The rotor of a flooded outer-rotor motor needs its end plate, which links shaft, magnet ring and propeller. Let z = 0 be the face towards the stator, with the propeller's side negative.

- Shaft: knurled end 4.025 mm across and 8 mm long, shoulder at z = 0, inside a 10 mm thrust washer.
- Steel ring: 36 outside, 33.5 bore, rear end at z = −2.9; it must not touch bare metal.
- Twelve magnets inside the ring, 7 mm wide and 1.5 thick, rear ends at z = 5.1. They need even spacing.
- Coated stator: 29.4 mm across, nearest point z = 1.6.
- Epoxy lining, poured once shaft, ring and magnets are in: 0.6 mm over the floor at z = 0, up to the shaft, and about 0.2 mm on the wall round the stator. It seals the open end of the shaft's seat and the inner ends of the screw threads.
- Propeller: seats at z = −5. Two M3 screws at radius 10, at 0 and 180°; two 3.7 mm pegs, 2.5 long, at 60 and 240°; centre hole 9.2 mm. Water must pass at 120 and 300°.

Peak torque is 0.9 N m, and thrust 74 N ahead and 61 N astern. It runs in sea water at 4,600 rpm. Quantity: 4,000 a year.

Everything that turns meets here, so concentricity decides the process. The spigot, thrust face and shaft seat are turned in one chucking from 6061 aluminium, which is light and takes real M3 threads.

The shaft's seat is a blind 4 mm bore, so no water can reach it from behind. A 9 mm boss running 7 mm back gives it its depth and centres the propeller.

The spigot is 33.38 mm across, which leaves 0.06 mm a side under the steel ring for the glue, the anodising and the ring's own epoxy coat. With anodising all over, the two metals stay apart.

Twelve milled slots, 7.1 mm wide and 2.5 mm deep, space the magnets. At 0.9 N m each tooth between them takes only about 5 N.

The plate is 5 mm thick for the screws. Two 4 mm holes take the propeller's pegs, and two of 3.2 mm pass water and are too small for a peg, so the propeller can't go on wrongly.

CAD program (CadQuery, mm):

```python
"""Rotor base."""

import math
import cadquery as cq

LEAD, EDGE = 0.3, 0.2  # lead-in chamfers, broken edges
DRILL_POINT = 0.3  # of a drill's diameter
M3 = 3
TUBE_REAR_Z = -22.5
SHEETS = 60
SHEET_T = 0.35
STACK_Z, STACK_L = 1.5, SHEETS * SHEET_T
BUSH_FLANGE_T = 1
WASHER_T = 1
MAGNETS = 12
MAGNET_ARC = 24
MAGNET_SLOT, MAGNET_SLOT_H = 7.1, 2.5  # between the teeth of the base, which space the magnets and take their torque
CAN_D, CAN_BORE, CAN_BOND = 36, 33.5, 0.12  # the bond line and both coats, on the diameter
CAN_REAR_Z = -27.5
WASHER_Z, WASHER_BED = TUBE_REAR_Z - BUSH_FLANGE_T - WASHER_T, 0.1
ROTOR_Z = WASHER_Z - WASHER_BED  # its thrust face
ROTOR_T = 5
ROTOR_CUP_D = 30.5
ROTOR_BOSS_D = 9
ROTOR_PILOT_H = 7
ROTOR_HOLE_R, DRIVE_D, FLUSH_D = 10, 4, 3.2  # the propeller's pegs enter only the driving holes
DRIVE_ANGLES, FLUSH_ANGLES = (60, 240), (120, 300)
SHAFT_SEAT_D = 4
SEAT_REAMED_L = 8.7
SEAT_DRILL = 3.8
SEAT_DRILLED_L = 9.5


def ring_places(radius, angles):
    return [(radius * math.cos(math.radians(a)), radius * math.sin(math.radians(a))) for a in angles]


def turned(*points):
    """A body of revolution about z from (radius, z) corners."""
    return cq.Workplane("XZ").polyline(points).close().revolve(360, (0, 0, 0), (0, 1, 0))


def make_rotor_base():
    """Its origin is the thrust face."""
    bore, drill, boss, spigot, cup = SHAFT_SEAT_D / 2, SEAT_DRILL / 2, ROTOR_BOSS_D / 2, (CAN_BORE - CAN_BOND) / 2, ROTOR_CUP_D / 2
    seat, step, back, end = STACK_Z - STACK_L - ROTOR_Z, CAN_REAR_Z - ROTOR_Z, -ROTOR_T, -ROTOR_T - ROTOR_PILOT_H
    top = seat + MAGNET_SLOT_H
    body = turned((bore, -EDGE), (bore + EDGE, 0), (cup, 0), (cup, top), (spigot - LEAD, top), (spigot, top - 2 * LEAD), (spigot, step),
                  (CAN_D / 2, step), (CAN_D / 2, back + LEAD), (CAN_D / 2 - LEAD, back), (boss, back), (boss, end + LEAD), (boss - LEAD, end), (0, end),
                  (0, -SEAT_DRILLED_L - DRILL_POINT * SEAT_DRILL), (drill, -SEAT_DRILLED_L), (drill, -SEAT_REAMED_L), (bore, -SEAT_REAMED_L))
    magnet_slots = (
        cq.Workplane("XY", origin=(0, 0, seat))
        .polarArray(CAN_BORE / 2, MAGNET_ARC / 2, 360, MAGNETS)
        .box(MAGNET_SLOT, MAGNET_SLOT, MAGNET_SLOT_H, centered=(True, True, False))
    )
    return (
        body.cut(magnet_slots)
        .copyWorkplane(cq.Workplane("XY"))
        .polarArray(ROTOR_HOLE_R, 0, 360, 2)
        .hole(M3)
        .pushPoints(ring_places(ROTOR_HOLE_R, DRIVE_ANGLES))
        .hole(DRIVE_D)
        .pushPoints(ring_places(ROTOR_HOLE_R, FLUSH_ANGLES))
        .hole(FLUSH_D)
    )


result = make_rotor_base()
```
